- Carries four suction cups under a robot's tool flange, to lift 12 kg cartons.
- Datum: tool axis, with the plate's upper face at z = 0.
- Above lies a 3 mm sheet tray. It is held by four M6 screws from above, at (±116, ±80).
- Tool adapter: a 24.96 mm spigot on the axis reaches 9 mm into the plate. An 8 mm diamond pin stands at (0, −40). Four M8 screws come up from below at (±34.6, ±20).
- Cups at (±139, ±101), each on an M12 stud 12 mm long, screwed in from below. The studs must not touch the tray.
- Load per cup: 30 N of weight, plus 48 N when the carton is swung at 7 m/s².
- Stay inside the tray, 440 x 290.
- Handled when cups are changed. 800 yearly.

The cups' studs set the thickness. 12.7 mm plate gives the 12 mm studs full thread and leaves 0.7 under the tray. Bending hardly matters: 78 N at 132 mm from the nearest M8 screw is 10.3 N m, and on an arm about 70 wide that makes 5 to 6 MPa.

So I can cut metal away. The plate is an X with deep hollows on all four sides, about 1.6 kg instead of 2.7 for a full rectangle. What is saved counts as payload.

6061-T6 holds threads well, and the laser cuts the outline with the four M8 clearance holes. The outline is chamfered 0.5 for the hands that change cups. Threads for cups and tray are drilled and tapped through. The 25 mm pilot and the 8.02 pin hole are reamed, so the gripper goes back in the same place. The finished plate is left unpainted.

The part in FreeCAD (millimetres):

```python
"""Gripper plate. Here z = 0 is its lower face; the upper face, the brief's datum, lies at z = 12.7."""

import math
import FreeCAD as App
import Part
from FreeCAD import Vector

CLEAR = {3: 3.4, 4: 4.5, 5: 5.5, 6: 6.6, 8: 9, 10: 11, 12: 13.5, 20: 22}
EDGE_BREAK = 0.5


def polar(r, angle):
    return r * math.cos(math.radians(angle)), r * math.sin(math.radians(angle))


def corners(x, y):
    return [(x, y), (-x, y), (-x, -y), (x, -y)]


TOOL_PCD = 80
GRIP_PLATE_T, GRIPPER_PILOT = 12.7, 25
GRIPPER_BOLTS, GRIPPER_DOWEL = corners(*polar(TOOL_PCD / 2, 30)), [polar(TOOL_PCD / 2, 270)]
CUPS = corners(139, 101)
GRIP_PLATE = [(160, 88, 14), (132, 124, 14), (0, 58, 60), (-132, 124, 14), (-160, 88, 14), (-84, 0, 40),
              (-160, -88, 14), (-132, -124, 14), (0, -58, 60), (132, -124, 14), (160, -88, 14), (84, 0, 40)]
TRAY_BOLTS = corners(116, 80)
GRIP_PLATE_HOLES = [
    (CUPS, 12),  # cup stems, M12
    (TRAY_BOLTS, 6),  # tray screws, M6
    ([(0, 0)], GRIPPER_PILOT),  # pilot
    (GRIPPER_DOWEL, 8.02),  # dowel
]


def sketch(points):
    """A face through points (x, y, corner radius)."""
    arcs = []
    for i, (x, y, r) in enumerate(points):
        corner = Vector(x, y, 0)
        before = (Vector(*points[i - 1][:2], 0) - corner).normalize()
        after = (Vector(*points[(i + 1) % len(points)][:2], 0) - corner).normalize()
        half = before.getAngle(after) / 2
        setback = r / math.tan(half)
        middle = (before + after).normalize() * (r / math.sin(half) - r)
        arcs.append((corner + before * setback, corner + middle, corner + after * setback))
    edges = []
    for i, (start, middle, end) in enumerate(arcs):
        edges.append(Part.Arc(start, middle, end).toShape())
        edges.append(Part.LineSegment(end, arcs[(i + 1) % len(arcs)][0]).toShape())
    return Part.Face(Part.Wire(edges))


def drill(solid, points, d):
    """Cuts holes right through the plate."""
    return solid.cut([Part.makeCylinder(d / 2, GRIP_PLATE_T + 2, Vector(x, y, -1)) for x, y in points])


plate = sketch(GRIP_PLATE).extrude(Vector(0, 0, GRIP_PLATE_T))
for points, d in GRIP_PLATE_HOLES:
    plate = drill(plate, points, d)

# Break the outline and the hole mouths on both faces; the bolts' clearance holes stay sharp
plate = plate.makeChamfer(EDGE_BREAK, [e for e in plate.Edges if e.BoundBox.ZLength < 0.01])
plate = drill(plate, GRIPPER_BOLTS, CLEAR[8])

result = plate
Part.show(result)
```
